Three arms carry a drone's camera drum out to posts that stand on rubber dampers; design one of them. Measured from the drum's axis, the drum's face lies 47 mm out and holds, flush, a brass M4 threaded insert 5 mm across and 8 mm deep. The drum is sintered nylon (PA12). The post is 8 mm thick, centred 84 mm out at the same height, and an M4 × 16 screw passes through it from outside. The post can tilt on its damper, so it gives no support against bending. A 50 N knock on the camera can load the arm at the post with 51 N across its length. The arm must not work loose when the rotors shake it. Three go into each aircraft, 150 a year.

Since the post can tilt, the whole moment ends at the drum: 51 × 37 = 1,890 N mm. A 7 mm rod of 6061 sees 56 MPa there.

An M4 stud alone would be too weak for that. The rod therefore seats with its full 7 mm face on the drum, and the stud only pulls. The nylon under the face's rim is too soft to count on, so the rod would tip about the edge of the brass insert. To keep it from that takes 1,890 / 2.5 = 756 N. Tightened to 0.8 N m, the stud pulls with about 1,000 N, or 141 MPa at its 3 mm undercut, which lets the face sit flat. Thread-locker on the stud and on the outer screw keeps both from shaking loose.

The rod is 33 mm long between drum and post. The stud is 7 mm, short of the insert's 8 mm. The outer end is tapped 12 mm deep for the 8 mm of screw that come through the post. It is turned from bar, with face and stud in line.

A rod that is round all along would give a spanner no hold for the 0.8 N m. It therefore has two milled flats, 6 mm across and 7 mm long, that start 10 mm from the drum, where the rod is solid. The moment there is down to 51 × 27 = 1,380 N mm, and the flattened section sees at most 49 MPa, at the edge of a flat, less than the full rod at the drum. The flats also hold the rod while the outer screw is turned.

CAD program (FreeCAD, mm):

```python
"""Damper rod. z = 0 lies on the drum's face, 47 mm from the drum's axis, and z runs out toward the post."""

import FreeCAD as App
import Part
from FreeCAD import Vector

DRUM_R = 47
DAMPER_R = 84
ROD_D = 7
STEM_FLAT = 8
ROD_L = DAMPER_R - STEM_FLAT / 2 - DRUM_R


def spun(profile):
    """The section (radius, z) turned about z."""
    points = [Vector(r, 0, z) for r, z in profile]
    face = Part.Face(Part.makePolygon(points + points[:1]))
    return face.revolve(Vector(0, 0, 0), Vector(0, 0, 1), 360)


ROD_OUT = [(1.6, -7), (2, -6.6), (2, -1.5), (1.5, -1.5), (1.5, 0), (ROD_D / 2, 0), (ROD_D / 2, ROD_L - 0.3), (ROD_D / 2 - 0.3, ROD_L)]
ROD_TAP = 12
ROD_FLATS = (6, 10, 7)  # for a spanner: size across, distance from the drum, length

rod = spun([(0, ROD_OUT[0][1]), *ROD_OUT, (0, ROD_L)])
rod = rod.cut(Part.makeCylinder(4 / 2, ROD_TAP, Vector(0, 0, ROD_L - ROD_TAP)))
across, start, length = ROD_FLATS
for y in (across / 2, -across / 2 - ROD_D):
    rod = rod.cut(Part.makeBox(ROD_D, ROD_D, length, Vector(-ROD_D / 2, y, start)))

result = rod
Part.show(result)
```
